A pool robot's side wall has a large port, so that it can be put on over the motor unit's cable and swivel. This part sits on the motor unit and fills the port. Datum: the drive shaft's axis and the wall's inner face, outward positive.

The port is 46 mm wide and runs from 17 mm below the axis to 66 mm above; the wall is 3 mm thick. The motor's flange ends at 0 in a nose 21.2 mm across, tapering by 1.5° a side. The 8 mm shaft is round up to +5.8 mm, where the run-out of its flat begins, and carries a pinion from +8.5 mm on. Its belt pulls at +15.3 mm, with 124 N at 57 rpm and 206 N at a stall, and has no tensioner, so the shaft must sit true to the wall.

The 10 mm cable leaves 51 mm above the axis through a rubber grommet for a 15 mm hole in a 2 mm wall, whose outer face is at +10.8 mm. The panel in front of the side wall is flush with that face and leaves a notch 42.6 mm wide, open below, with its top 64.3 mm above the axis. A pull of 50 N must go into the wall. A loose half-clamp, held by two 3.5 mm screws 25 mm apart, presses the cable from below at −12 mm. Pool water throughout; 20,000 a year.

Three jobs meet in one port: placing the shaft, supporting it and holding the cable. One moulded acetal plate does all three, since acetal also makes a water-lubricated bearing.

The plate fills the port with 0.05 mm of play a side. A socket on its back takes the flange's nose. Wall and motor are thus tied together, and the belt's centres are set without adjustment.

The shaft runs in an 8.2 mm bore that ends at +8 mm, 7 mm from the belt's middle. Counting the lever from the motor's face, it carries roughly 300 N at a stall, or 300 / (8 x 8) = 5 MPa. While the shaft's flat passes the loaded side, only the first 5.8 mm bear: 206 x 33.9 / 21.5 = 325 N, or 325 / (8 x 5.8) = 7 MPa. That is about a tenth of acetal's yield stress.

Behind the wall a rim stands 2.5 mm over the port's edge all round, so a pull on the cable draws the plate against the wall. Two arms carry the upper half of the clamp. In front, a hood 42 mm wide holds the grommet. The mould reaches the clamp's back through the grommet's hole, and two slides form the rest.

The part in CadQuery (millimetres):

```python
"""Port plate. It sits on the gearmotor's flange and in the drive wall's port, and so sets the belt's centres. Its hub is the pinion's outer bearing,
and its clamp leads a pull on the cable into the wall.

X runs along the wall, Y up and Z outward. The shaft's axis lies at X = 0, Y = 58, and the wall's inner face at Z = 146.
Names follow the robot's axes: those in _Z are heights, along Y here, and those in _X lie along Z."""

from math import radians, tan
import cadquery as cq

WALL = 2.5
DRAFT = 1
FINE_DRAFT = 0.6
CLEAR = 3.9
PINION_Z = 58
WALL_IN, WALL_OUT = 146, 149
CABLE_Z, CABLE_D = 109, 10
PORT_W, PORT_Z, HOOD_W, HOOD_Z = 46, (41, 124), 42, (81, 122)  # the drive wall's port passes the cable with its swivel
CLAMP_X = 134
CLAMP_L = 12
CLAMP_W = 34
CLAMP_GAP = 20.4
CLAMP_SCREW_Y = 12.5
BEVEL_X = 157
INFILL_X = BEVEL_X - 0.2
PINION_X = 154.5
SHAFT_D = 8
DISC_H = 6.8
NOSE_D = 21.8
NOSE_H = 18.6
CAST_DRAFT = 1.5


def oblong(length, width, r=0, at=(0, 0)):
    return length, width, r, at


def inset(points, by):
    """The outline moved inward."""
    length, width, r, at = points
    return oblong(length - 2 * by, width - 2 * by, r - by if r else 0, at)


def outline(points, z=0):
    """The face inside an outline, its corners rounded."""
    length, width, r, at = points
    face = cq.Sketch().rect(length, width)
    if r:
        face = face.vertices().fillet(r).reset()
    return face.moved(cq.Location(cq.Vector(*at, z)))


def lofted(*stations):
    """A solid through (outline, z) stations."""
    return cq.Workplane("XY").placeSketch(*[outline(points, z) for points, z in stations]).loft(ruled=True)


def prism(points, z0, z1, draft=DRAFT):
    """The outline at z0 drawn out to z1, narrowing by the draft."""
    return lofted((points, z0), (inset(points, abs(z1 - z0) * tan(radians(draft))), z1))


def post(d, z0, z1, at=(0, 0), draft=FINE_DRAFT):
    """A round boss or hole, d across at z0, narrowing toward z1 by the draft."""
    h = abs(z1 - z0)
    way = cq.Vector(0, 0, 1 if z1 > z0 else -1)
    return cq.Workplane(obj=cq.Solid.makeCone(d / 2, d / 2 - h * tan(radians(draft)), h, cq.Vector(*at, z0), way))


def lead_in(d, z, way, at=(0, 0), size=0.5):
    """The chamfer at a hole's mouth; way is the direction into the hole."""
    return post(d + 2 * size, z, z + way * (size + 0.3), at, 45)


PORT = oblong(PORT_W, PORT_Z[1] - PORT_Z[0], 4, (0, sum(PORT_Z) / 2))


def clamp_section():
    """Half of the cable clamp, across the cable."""
    return (
        cq.Sketch()
        .circle(CABLE_D / 2 + 2)
        .rect(CLAMP_W, 2 * WALL)
        .circle(CABLE_D / 2, mode="s")
        .push([(0, CLAMP_W / 2)])
        .rect(CLAMP_W, CLAMP_W, mode="i")
        .reset()
        .clean()
    )


def clamp_window():
    """The grommet's hole, and two notches under its rim, through which the mould reaches the back of the clamp."""
    span = (INFILL_X, CLAMP_X + CLAMP_L / 2)
    notches = prism(oblong(CLAMP_GAP, WALL + 1, at=(0, CABLE_Z + WALL / 2)), *span, FINE_DRAFT)
    return post(CABLE_D + 2 * WALL, *span, (0, CABLE_Z)).union(notches)


shaft, hood, socket = (0, PINION_Z), oblong(HOOD_W, HOOD_Z[1] - HOOD_Z[0], 3, (0, sum(HOOD_Z) / 2)), WALL_IN - 5
tip = NOSE_D - 2 * (NOSE_H - DISC_H) * tan(radians(CAST_DRAFT))

plate = (
    prism(inset(PORT, -WALL), WALL_IN, WALL_IN - 2.2)
    .cut(prism(inset(PORT, WALL), WALL_IN - 2.2, WALL_IN))
    .union(lofted((inset(PORT, 0.05), WALL_IN), (inset(PORT, 0.1), WALL_OUT - 1), (inset(PORT, 0.8), WALL_OUT)))
    .union(prism(hood, WALL_OUT, INFILL_X))
    .cut(prism(inset(hood, 2), WALL_IN, INFILL_X - 2))
)

# socket and bearing
bore = cq.Workplane("XY", origin=(*shaft, WALL_IN)).circle(SHAFT_D / 2 + 0.1).extrude(PINION_X - WALL_IN)
plate = (
    plate.union(post(tip + 5, WALL_IN, socket, shaft))
    .cut(post(tip + 0.2, WALL_IN, socket, shaft, -CAST_DRAFT))
    .cut(lead_in(tip + 0.4, socket, 1, shaft))
    .union(post(SHAFT_D + 6, WALL_OUT, PINION_X - 0.5, shaft))
    .cut(bore)
)

# upper half of the cable clamp, on two arms
clamp = cq.Workplane("XY", origin=(0, CABLE_Z, CLAMP_X - CLAMP_L / 2)).placeSketch(clamp_section()).extrude(CLAMP_L)
screws = (
    cq.Workplane("XZ", origin=(0, CABLE_Z, CLAMP_X))
    .pushPoints([(CLAMP_SCREW_Y, 0), (-CLAMP_SCREW_Y, 0)])
    .circle(CLEAR / 2)
    .extrude(-WALL)
)
plate = (
    plate.union(prism(oblong(CLAMP_W, WALL, at=(0, CABLE_Z + WALL / 2)), CLAMP_X + CLAMP_L / 2, INFILL_X - 2, -FINE_DRAFT))
    .cut(clamp_window())
    .union(clamp)
    .cut(screws)
)

result = plate
```
